Eighteen of these, side by side at a 23 mm pitch, form the deck of a caravan refrigerator shelf; that makes 900,000 a year. Please design one in its finished, joined state.

Take the middle of its axis as the datum, x along it and z up. Three mild-steel rods, 6.5 mm in diameter, cross it at right angles and must be fixed to it. Two carry it, with their axes at x = ±136, z = −4.05 mm. One lies on top as an edge stop, at x = −132.5, z = +4.05 mm.

A bottle puts up to 9.1 N on it, as two equal loads 72 mm apart, anywhere along the span. At another time, a sliding carton may push the stop outward with up to 50 N at this one crossing. Neither may leave a bend.

Hands wash the shelf, so the tips must stay inside x = ±139.25 mm, the outer flanks of the lower rods. Expect damp and spilt food.

Bending under the bottle sets the diameter. At the worst spot it is 4.55 × (272 − 36)² / (2 × 272) = 466 Nmm, which is 216 MPa in a 2.8 mm wire. At 2.5 mm it would be 304 MPa, past the 235 MPa yield of mild steel S235.

The wire is sheared square from coil at 276 mm and resistance-welded to the rods. At the given heights each rod sinks 0.6 mm into it. That gives a weld face of about 3.8 by 2.3 mm without its flash, larger than the wire's own section, and leaves 2.2 mm of depth. The carton's push acts 8.1 mm above the lower rod's axis. If this wire alone resists those 405 Nmm, it sees 188 MPa just inside the stop; the thinned section at the weld is to be tested. The displaced metal stays as a low dome round each weld.

The electrode presses the hot ends to a 30-degree slope, burr downward. Their lowest points reach x = ±138.8 mm: past the welds and their flash, which end at ±138.3 mm, but inside the flanks. Zinc and clear lacquer follow after welding, so they cover the cut ends too.

The part in FreeCAD (millimetres):

```python
"""Deck wire. The wire as welded: upset onto the two support rods below it and the retaining rod above."""

from math import radians, tan
import FreeCAD as App
import Part
from FreeCAD import Vector

ROD_D = 6.5
SUPPORT_SPACING = 272
RETAINER_INSET = 3.5  # its crown clears the support rod's flank, so that an electrode stands under each of its welds
WIRE_D = 2.8
WIRE_PITCH = 23
WIRE_OVERHANG = 2  # past the crown of each support rod, on the wire's axis
WIRE_LENGTH = SUPPORT_SPACING + 2 * WIRE_OVERHANG  # straight all along
SET_DOWN = 0.6  # each rod sinks this far into the hot wire, about a fifth of its diameter
FLASH_R = 2.3  # the displaced metal lies round the weld as a low dome on the rod
FLASH_HEIGHT = 1.2  # of that dome over the rod's crown
END_SLOPE = 30  # degrees off square: the electrode presses each hot wire end, burr and all, down over its weld
SUPPORT_X = SUPPORT_SPACING / 2
LAYER_RISE = (ROD_D + WIRE_D) / 2 - SET_DOWN
RETAINER_X = RETAINER_INSET - SUPPORT_X
FLASH_Z = WIRE_D / 2 - SET_DOWN - FLASH_HEIGHT + FLASH_R  # from the wire's axis to the dome's centre

crossings = [(-SUPPORT_X, -1), (SUPPORT_X, -1), (RETAINER_X, 1)]
slope = radians(END_SLOPE)
half_blank = WIRE_LENGTH / 2 + WIRE_D
wire = Part.makeCylinder(WIRE_D / 2, 2 * half_blank, Vector(-half_blank, 0, 0), Vector(1, 0, 0))
wire.rotate(Vector(0, 0, 0), Vector(1, 0, 0), 90)  # seam to the side, clear of the welds

# Sloped ends
top_x = WIRE_LENGTH / 2 - WIRE_D * tan(slope)
bottom_x = WIRE_LENGTH / 2 + WIRE_D * tan(slope)
profile = Part.makePolygon([
    Vector(-bottom_x, -WIRE_D, -WIRE_D),
    Vector(bottom_x, -WIRE_D, -WIRE_D),
    Vector(top_x, -WIRE_D, WIRE_D),
    Vector(-top_x, -WIRE_D, WIRE_D),
    Vector(-bottom_x, -WIRE_D, -WIRE_D),
])
wire = wire.common(Part.Face(profile).extrude(Vector(0, 2 * WIRE_D, 0)))

# Flash
wire = wire.multiFuse([Part.makeSphere(FLASH_R, Vector(x, 0, side * FLASH_Z)) for x, side in crossings])

# Weld faces, where the rods have sunk in
for x, side in crossings:
    rod = Part.makeCylinder(
        ROD_D / 2, WIRE_PITCH, Vector(x, -WIRE_PITCH / 2, side * LAYER_RISE), Vector(0, 1, 0)
    )
    wire = wire.cut(rod)

result = wire.removeSplitter()
Part.show(result)
```
